A robot's hand hangs from its wrist in a fork. The front side is driven by a servo; this part is the rear side, which only steadies the hand as it bends by ±90 degrees. It has to come off, so that the fork can be closed round the wrist.

Datum: the bend axis, with the hand hanging down.
- The wrist's fixed journal is 15 mm across and stands 4.5 mm out of the wrist's flat back, which this part mustn't touch. A dry plain bush for it, 17 mm outside and 4 mm long, belongs in this part.
- The fork's floor is 5 mm thick, from 39 to 44 mm below the axis. Its rear end face lies 0.5 mm behind the journal's start and has two M2.5 threads, 5 mm to each side, 41.5 mm down.
- Leads come out through the journal and turn down behind the part, about 9 mm from that face.

Load, with 49.5 mm between the fork's two sides: at the forearm's peak twist of 8 N m, about 162 N across the part while the hand is straight, and along it when the hand is bent by 90 degrees. At the wrist's peak sideways torque of 5.2 N m, about 105 N along the part while the hand is straight, and across it when bent. 100 a year.

A flat plate is enough: on the end face it clears the wrist's back by 0.5 mm, and the journal's other 4 mm lie in the bush. It is cut by laser from 4 mm 6061, the bush's own length. The 17 mm seat is then reamed in a jig, because a cut edge isn't round enough for a press fit, and the screw's hole is drilled in the same jig so that its distance from the seat is right.

The head is a 20 mm radius round the bush. Below it the sides sweep in to a 17 mm wide shank, which runs down over the floor's end face and stops 1 mm under it. One M2.5 screw holds it there between two dowels, and with the screw out the leg slides off dowels and journal.

At the screw and dowels 10.1 x 4 mm of metal is left, so 162 N along the leg makes about 4 MPa. Across it, 162 N x 41.5 mm = 6.7 N m bends that section with about 47 MPa, still little for 6061-T6. The bush sees 162 / (15 x 4) = 2.7 MPa, little for a dry polymer. With its screw head the leg stands 6.5 mm deep, clear of the leads behind, which are pushed aside for the key.

Two screws in the floor's two threads wouldn't hold that moment. They would be 10 mm apart, so each would have to take about 670 N, but even an M2.5 of class 12.9 clamps with only about 2.6 kN, and at a friction of 0.15 holds 390 N. The leg would then slip in its 2.9 mm holes and leave the hand to the front side. So two hardened dowels, 2 mm thick and 10 mm long, take those places, pressed 6 mm deep into the floor, and the one M2.5 screw goes midway between them. The fork's designer is asked to leave out the two threads, and to cut one M2.5 thread midway between their places instead. The dowels' holes are reamed through leg and floor with the leg on its journal, and those in the leg then opened to a slip fit, so that it still comes off. The dowels press on the leg with 670 / (2 x 4) = 84 MPa, and on the floor, which keeps 1.5 mm of metal above and below them, with 670 / (2 x 6) = 56 MPa on average. Both bear that. They themselves are sheared with 670 / 3.14 = 213 MPa, too much for soft ones but little for hardened steel.

The part in FreeCAD (millimetres):

```python
"""Yoke leg: the fork's rear side, which runs on the wrist's hollow journal.
Drawn flat: the bend axis is z, which points to the rear from the fork's end face at z = 0, and y points up."""

import math
import FreeCAD as App
import Part
from FreeCAD import Vector

YOKE_T = 5
YOKE_NECK = (-11, 8.5)
PALM_TOP = -44
FORK_R, FORK_T, FORK_WAIST, FORK_BUSH, FORK_DOWELS = 20, 4, -34, (15, 17), (-5, 5)  # the yoke's rear leg
FORK_DOWEL_HOLE = 2.02  # reamed together with the fork's floor, then opened to a slip fit for hardened dowels 2 x 10
CLEAR = {2: 2.4, 2.5: 2.9, 3: 3.4, 4: 4.5, 5: 5.5, 6: 6.6}


def belt(*circles):
    """A face drawn anticlockwise round circles (u, v, r), as a belt runs: r = 0 is a corner, a negative r a hollow."""
    normals, runs = [], []
    for (u0, v0, r0), (u1, v1, r1) in zip(circles, circles[1:] + circles[:1]):
        normals.append(math.atan2(v1 - v0, u1 - u0) - math.acos((r0 - r1) / math.hypot(u1 - u0, v1 - v0)))
    for k, (u, v, r) in enumerate(circles):
        sweep = math.copysign((normals[k] - normals[k - 1]) * math.copysign(1, r) % math.tau, r)
        runs.append([Vector(u + r * math.cos(a), v + r * math.sin(a), 0) for a in (normals[k - 1] + sweep * f for f in ((0, 0.5, 1) if r else (0,)))])
    return joined(runs)


def joined(runs):
    edges = []
    for run, after in zip(runs, runs[1:] + runs[:1]):
        if len(run) == 3:
            edges.append(Part.Arc(*run).toShape())
        if (after[0] - run[-1]).Length > 1e-6:
            edges.append(Part.LineSegment(run[-1], after[0]).toShape())
    return Part.Face(Part.Wire(edges))


def holes(places, d, depth):
    """Cylinders to cut, from each place down."""
    return [Part.makeCylinder(d / 2, depth, at - Vector(0, 0, depth)) for at in places]


def fork_screws():
    return [Vector(0, PALM_TOP + YOKE_T / 2, FORK_T)]


def fork_dowels():
    """On both sides of the screw: they carry the moment that its friction can't."""
    return [Vector(u, PALM_TOP + YOKE_T / 2, FORK_T) for u in FORK_DOWELS]


half, foot = YOKE_NECK[1], PALM_TOP - 1
profile = belt((0, 0, FORK_R), (-half - 8, FORK_WAIST, -8), (-half, foot, 0), (half, foot, 0), (half + 8, FORK_WAIST, -8))
leg = profile.extrude(Vector(0, 0, FORK_T))
leg = leg.cut(
    holes([Vector(0, 0, FORK_T)], FORK_BUSH[1], FORK_T)
    + holes(fork_screws(), CLEAR[2.5], FORK_T)
    + holes(fork_dowels(), FORK_DOWEL_HOLE, FORK_T)
)

result = leg
Part.show(result)
```
